- Job: brace the right side of a helicopter's welded frame where the tail boom's weight comes in.
- Datum: on the ground, plumb below the mast axis's point at z = 1,380, as the mast leans 2° forward; x to the left, y aft, z up, in mm.
- Front end: meets a 30 mm round frame tube, leaning 2° from upright, with its axis at (−450, 415, 1253).
- Rear end: meets the flat front face of a 40 mm square upright post at (−250, 1320, 945).
- Load: the boom weighs about 60 kg. At 3.5 g half its shear comes to this side, 1.0 kN. Along a member that falls 18° this makes 3.3 kN; allow 4 kN, push or pull.
- Both neighbours are S355 steel.
- Outdoor use, with vibration.
- Two a year.

The two nodes lie 977 mm apart, so buckling decides the section. A 22 × 1 mm tube has 3,645 mm⁴ and buckles at π² × 210,000 × 3,645 / 977² = 7.9 kN with pinned ends, twice the 4 kN asked. A 16 × 1 mm tube would buckle at 2.9 kN. Direct stress is only 4,000 / 66 = 61 N/mm².

S355 welds straight to the frame and needs no heat treatment afterwards. The tube is sawn from stock. Its front end is notched round the 30 mm tube, so the weld runs on a close joint all the way round. The rear end is cut on the slant, parallel to the post's face, and lies flat against it. There are no holes or brackets.

The part in CadQuery (millimetres):

```python
"""Right tail diagonal, in its own frame: the origin is its front node, and z runs along the tube to the rear one."""

import math
import cadquery as cq

BOND = 0.15
MAST_TILT = 2
APEX_Z = 1380
SIDE = 450
DECK = -141
HOOPS = (-520, 410)
TUBE, BRACE = (30, 1.5), (22, 1)
BEARER = (40, 40, 1.5)
TAIL_X, TAIL_POST_Y = 250, 1340

tilt = math.radians(MAST_TILT)
UP = cq.Vector(0, -math.sin(tilt), math.cos(tilt))
AFT = cq.Vector(0, math.cos(tilt), math.sin(tilt))
LEFT = cq.Vector(1, 0, 0)

STAY_END_Y = TAIL_POST_Y - BEARER[0] / 2

start = cq.Vector(-SIDE, 0, APEX_Z) + AFT * HOOPS[1] + UP * DECK
end = cq.Vector(-TAIL_X, STAY_END_Y, 945)
run = end - start
length = run.Length

# A member's own frame: z along it from its first node.
own = cq.Plane(origin=start, xDir=run.cross(LEFT), normal=run)
post_way = own.toLocalCoords(start + UP)
saw_way = own.toLocalCoords(start + cq.Vector(0, 1, 0))

sawn = TUBE[0] / 4
tube = (
    cq.Workplane("XY", origin=(0, 0, sawn))
    .circle(BRACE[0] / 2)
    .circle(BRACE[0] / 2 - BRACE[1])
    .extrude(length - sawn + 20)
)

# notch around the hoop post
notch = (
    cq.Workplane(cq.Plane(origin=(0, 0, 0), normal=post_way))
    .circle((TUBE[0] + BOND) / 2)
    .extrude(80, both=True)
)

# slanted saw cut against the tail post
offcut = (
    cq.Workplane(cq.Plane(origin=(0, 0, length), normal=saw_way))
    .rect(100, 100)
    .extrude(60)
)

result = tube.cut(notch).cut(offcut)
```
